This part joins a passive hand prosthesis to the forearm; the hand tilts on it by 34 degrees. 150 a year.

Datum: where the stud's axis leaves the wrist. x points to the forearm, z to the back of the hand.
- Stud: spigot 9 mm, from x -7 to -19, with a 3 mm cross pin at x -14, z 0.
- Wrist axle: 4 mm, across the hand at x -14.5, z 12, in two bushes of 6 mm outside, 3.2 mm long under 0.8 mm flanges. The shell's bosses stand 19 mm apart.
- Two lock plates on the axle, 10 mm over their outer faces, with hubs of 4.5 mm radius. A boss of the same radius stands at x -29.4, z 5.4 with the hand open.
- Ratchet sector: 4.76 mm thick, central, held by a 3 mm pin at x -24.3, z -2.5.
- Two palm bars, 12.4 mm apart inside, turning on a 3 mm pin at x -26, z -11.6. They pull 780 N; the sector holds 18 N m.
- Sweat may reach it.

The base holds a stud, an axle, a sector and a pivot in exact relation, so I mill it from 6061-T6 and hard anodise it against sweat. The drawn bores are finished sizes: a film 0.03 mm thick, half of it growing outward, closes each bore by about 0.03 mm, which is all the play of the palm bars' pin, so I ream them that much larger before anodising. One set-up from the side cuts the outline, both slots (with a disc cutter) and all four cross holes; the other side follows, then the stud's bore in a jig.

Two ears, 17 mm over their outsides, carry the bushes. With the flanges that makes 18.6 mm between the bosses. The lock plates swing in a 10.3 mm slot between the ears. Below, the body narrows to 12 mm, which leaves 0.2 mm beside each palm bar and 1.5 mm of wall beside the spigot.

The sector sits in a 4.9 mm slot. Its pin lies 17.5 mm from the axle and takes 18 000 / 17.5 = 1,030 N. On two cheeks of 3.55 mm that is 1,030 / (2 x 3.55 x 3) = 48 MPa, easy for this alloy. The outline runs in straight tangents between rounds and passes the plates' boss by about 0.5 mm. All bores have 0.3 mm lead-ins.

CAD program (build123d, mm):

```python
"""Wrist base. The lock plates lie between its ears, the sector in its narrow slot, and the palm bars beside its lower part."""

import math
from build123d import *

PIN_3 = 3
CLOSE = 0.03  # play of a pin in a reamed hole
TIGHT = 0.02  # interference of a pin's plain part in a reamed hole
LEAD_IN = 0.3
WRIST = (-14.5, 12)
BASE_WIDTH, BASE_EARS, BASE_STEP, BASE_REAR, BASE_BOSS, BASE_EAR_R = 12, 17, 4.2, -7, 3.2, 4.9
EAR_SLOT, EAR_SLOT_FLOOR, BASE_SLOT, BASE_SLOT_END = 10.3, 6.3, 4.9, -20.7
BUSH_D = 6
SPIGOT_D = 9
SPIGOT_BORE = 13
STUD_PIN_X = -14
SECTOR_PIN = (-24.3, -2.5)
BAR_AT = (-26, -11.6)
BASE_HOLES = [(WRIST, BUSH_D - 0.03), (BAR_AT, PIN_3 + CLOSE), *((centre, PIN_3 - TIGHT) for centre in (SECTOR_PIN, (STUD_PIN_X, 0)))]


def polar(centre, radius, angle):
    return (centre[0] + radius * math.cos(math.radians(angle)), centre[1] + radius * math.sin(math.radians(angle)))


def heading(a, b):
    return math.degrees(math.atan2(b[1] - a[1], b[0] - a[0]))


def disc(centre, diameter, mode=Mode.ADD):
    with Locations(centre):
        Circle(diameter / 2, mode=mode)


def shape(*corners, mode=Mode.ADD):
    turn = sum(a[0] * b[1] - b[0] * a[1] for a, b in zip(corners, corners[1:] + corners[:1]))
    Polygon(*(corners if turn > 0 else corners[::-1]), align=None, mode=mode)


def box(a, b, mode=Mode.ADD):
    shape(a, (b[0], a[1]), b, (a[0], b[1]), mode=mode)


def arm(a, ra, b, rb, mode=Mode.ADD):
    """Two circles and the web between their tangents."""
    way, spread = heading(a, b), math.degrees(math.acos((ra - rb) / math.dist(a, b)))
    shape(polar(a, ra, way - spread), polar(b, rb, way - spread), polar(b, rb, way + spread), polar(a, ra, way + spread), mode=mode)
    disc(a, 2 * ra, mode)
    disc(b, 2 * rb, mode)


def base_outline():
    rounds = [((BASE_REAR - 2, 8), 2), ((BASE_REAR - 2, -4.5), 2), (BAR_AT, BASE_BOSS), (SECTOR_PIN, BASE_BOSS), (WRIST, BASE_EAR_R)]
    with BuildSketch() as outline:
        shape(*(centre for centre, _ in rounds))
        for a, b in zip(rounds, rounds[1:] + rounds[:1]):
            arm(*a, *b)
    return outline.sketch


with BuildPart() as part:
    extrude(Plane.XZ * base_outline(), amount=BASE_EARS / 2, both=True)
    with BuildSketch(Plane.YZ):
        box((-EAR_SLOT / 2, EAR_SLOT_FLOOR), (EAR_SLOT / 2, 20))
        for s in (1, -1):
            box((s * BASE_WIDTH / 2, BASE_STEP), (s * BASE_EARS, -20))
    extrude(amount=-35, mode=Mode.SUBTRACT)
    with BuildSketch(Plane.XZ):
        box((-35, -20), (BASE_SLOT_END, 20))
    extrude(amount=BASE_SLOT / 2, both=True, mode=Mode.SUBTRACT)
    for centre, diameter in BASE_HOLES:
        width = BASE_EARS if centre == WRIST else BASE_WIDTH
        with Locations(Plane.XZ.offset(width / 2) * Pos(centre), Plane.XZ.offset(-width / 2) * Pos(centre) * Rot(X=180)):
            CounterSinkHole(diameter / 2, diameter / 2 + LEAD_IN, width, 90)
    with Locations(Plane.YZ.offset(BASE_REAR)):
        CounterSinkHole(SPIGOT_D / 2, SPIGOT_D / 2 + LEAD_IN, SPIGOT_BORE, 90)
    with Locations(Plane.YZ.offset(BASE_REAR - SPIGOT_BORE) * Rot(X=180)):
        Cone(SPIGOT_D / 2 - 0.1, 0, 0.3 * SPIGOT_D, align=(Align.CENTER, Align.CENTER, Align.MIN), mode=Mode.SUBTRACT)

result = part.part
```
